Four ribs keep the thin sides of a robot's long load box in shape. The box is a trough of 2 mm aluminium sheet, open at the top, with a cargo tray floating inside that must never touch anything, because it is weighed.

Heights are from the underside of the box, widths from its middle plane:
- The trough's outer faces are 52 mm out at the bottom and 101 mm out at 186 mm, where the sides bend inward.
- Two lengthwise rails, centred 28 mm out, have their tops at 42 mm. The rib stands on them.
- The tray's underside is at 64 mm. Its sides run parallel to the trough's, 19 mm inside the sheet, up to 144 mm.
- A hand pushing the top edge sideways puts about 40 N on each rib. Beside the ribs that edge is 211 mm up on the higher side.

Make 120 a year, for outdoor use.

The rib has to pass under the tray and up both sides without closing the top, so it is a U. Cut flat from 2 mm 5052, it stands across the box and is stiff in just the direction in which the sides want to spread. It welds to sheet of the same alloy.

Its outer edges follow the slope of the trough's inside, so they can be welded along their length. All three limbs are 16 mm wide. That leaves 3 mm to the tray's sides and 6 mm beneath it, enough to keep the weighing free. The legs end at 178 mm, 8 mm short of the bend, so they don't foul its radius.

A 40 N push at the top edge, 153 mm above the inner foot of the leg, gives 6.1 N·m, or some 72 MPa across 16 x 2 mm. Softened by welding, 5052 may yield at 65 MPa, so the rib alone would not do. The side welded along it has to work as its flange: with a strip 30 mm wide counted in, the stress in the leg falls to about 35 MPa. The bottom limb has no such flange between the side and the rail. There the push, 161 mm above the limb's middle, gives 6.4 N·m and some 75 MPa, so the rib as drawn may yield. It must be cut from 3 mm sheet instead, which brings this down to about 50 MPa and leaves the gaps to the tray as they are. The corners are rounded to 4 mm. Laser cutting needs no tool.

The part in OpenSCAD (millimetres):

```openscad
// Box rib, drawn flat: x runs across the box from its middle plane, y is height, with the underside of the box at y = 400, and z is the rib's thickness.

$fn = 96;

SHEET = 2;
BOX_Z = 400;
BOX_Y = 52;
CREASE_Y = 101;
CREASE_Z = 586;
FLARE = atan2(CREASE_Y - BOX_Y, CREASE_Z - BOX_Z);  // of the trough's sides
RAIL_H = 40;
RIB_W = 16;
RIB_TOP = 578;

// A closed outline with rounded corners.
module outline(points, radius) {
    offset(r = -radius) offset(delta = radius)      // inner corners
        offset(r = radius) offset(delta = -radius)  // outer corners
            polygon(points);
}

RAIL_TOP = BOX_Z + SHEET + RAIL_H;

// Half the trough's width at a height under the crease.
function trough_y(z, inside = 0) =
    BOX_Y + (z - BOX_Z) * tan(FLARE) - inside / cos(FLARE);

half = [
    for (p = [[RAIL_TOP, 0], [RIB_TOP, 0], [RIB_TOP, RIB_W], [RAIL_TOP + RIB_W, RIB_W]])
        [trough_y(p[0], SHEET + p[1]), p[0]]
];
other_half = [for (i = [len(half) - 1 : -1 : 0]) [-half[i][0], half[i][1]]];

module rib() {
    linear_extrude(SHEET)
        outline(concat(half, other_half), 4);
}

rib();
```
